A panel's main breaker is taller than the branch breakers, so it must sit deeper between the two chassis rails. Datum: x and z from the breaker's centre, y back from the rails' front faces.

- Breaker seat at y 28. Its base is 104.6 wide, from z −100 to +81.5.
- Four M4 screws from the front at x ±17.5, z −82 and +65; they need four threads.
- Rails: front flanges with M5 threads at x ±90, z ±50. Their webs start at x ±75.5.
- Bare live straps leave the base at its top end, z 81.5, 7.5 mm in front of the seat. Earthed steel must stay 12.7 mm away.
- The breaker weighs 2 kg; its handle is pushed up or down with 27 N, 99 mm in front of the seat.
- Indoor. 12,000 a year.

A seat 28 mm behind two flanges is a hat section: a floor, two sides and two ears that lie on the rails. The sides stand at x ±73, which clears both the base and the rails' webs by 2 mm or more.

The load is light. 27 N at 99 mm makes 2.7 N m, and over the 147 mm between the screw rows that is 18 N a row. 1.5 mm galvanised steel carries it easily.

The upper end is set by the live straps. The floor stops at z 71, which leaves √(10.5² + 7.5²) = 12.9 mm to them. At the lower end the screws sit at −82, beyond the 142 mm long hat, so only a tongue 90 mm wide runs on, to −90.

M4 in bare sheet would have two threads. The holes are drawn backward into collars, 3 mm deep in all, for four threads, and the seat stays flat. A progressive die draws, taps and folds the piece.

The part in CadQuery (millimetres):

```python
"""Main pan."""

import cadquery as cq

SIDES = (-1, 1)
M4 = 4
M5 = 5
CLEAR_M5 = 5.5
COLLARS = {M4: 1.5, M5: 1.7}  # heights of drawn and tapped collars, which give sheet steel four threads
SHEET, BEND = 1.5, 1.5  # gauge and inner radius of all folded steel
HALF = SHEET / 2
RAIL_Y = 79
RAIL_WEB = 75.5
RAIL_EAR = 100
EAR_X = 90  # screws in the rails' front flanges
MAIN_Y = 107
MAIN_PITCH = 35
MAIN_BOLTS = [(x, s * MAIN_PITCH / 2) for x in (-82, 65) for s in SIDES]
PAN_H, PAN_HOLES, PAN_TONGUE = 142, (-50, 50), (-45, 45, -90)


def front(y):
    """Workplane of x and z; it extrudes toward -y."""
    return cq.Workplane("XZ", origin=(0, y, 0))


floor, web = MAIN_Y - RAIL_Y, RAIL_WEB - 3
inside, outside = web - HALF, web + HALF

section = [
    (RAIL_EAR, -SHEET),
    (inside, -SHEET),
    (inside, floor),
    (-inside, floor),
    (-inside, -SHEET),
    (-RAIL_EAR, -SHEET),
    (-RAIL_EAR, 0),
    (-outside, 0),
    (-outside, floor + SHEET),
    (outside, floor + SHEET),
    (outside, 0),
    (RAIL_EAR, 0),
]
pan = cq.Workplane("XY").polyline(section).close().extrude(PAN_H / 2, both=True)

bends = [
    (inside, floor, BEND),
    (outside, floor + SHEET, BEND + SHEET),
    (outside, 0, BEND),
    (inside, -SHEET, BEND + SHEET),
]
for x, y, radius in bends:
    for s in SIDES:
        pan = pan.edges(cq.selectors.NearestToPointSelector((s * x, y, 0))).fillet(radius)

left, right, end = PAN_TONGUE
tongue = (
    front(floor)
    .center((left + right) / 2, end / 2)
    .rect(right - left, -end)
    .extrude(-SHEET)
    .edges("|Y")
    .edges("<Z")
    .fillet(3)
)
pan = pan.union(tongue)

ear_holes = [(s * EAR_X, z) for s in SIDES for z in PAN_HOLES]
pan = pan.cut(front(0).pushPoints(ear_holes).circle(CLEAR_M5 / 2).extrude(SHEET))

collars = [(y, x) for x, y in MAIN_BOLTS]  # drawn and tapped
pan = pan.union(front(floor + SHEET).pushPoints(collars).circle((M4 + SHEET) / 2).extrude(-COLLARS[M4]))
pan = pan.cut(front(floor).pushPoints(collars).circle(M4 / 2).extrude(-SHEET - COLLARS[M4]))

result = pan
```
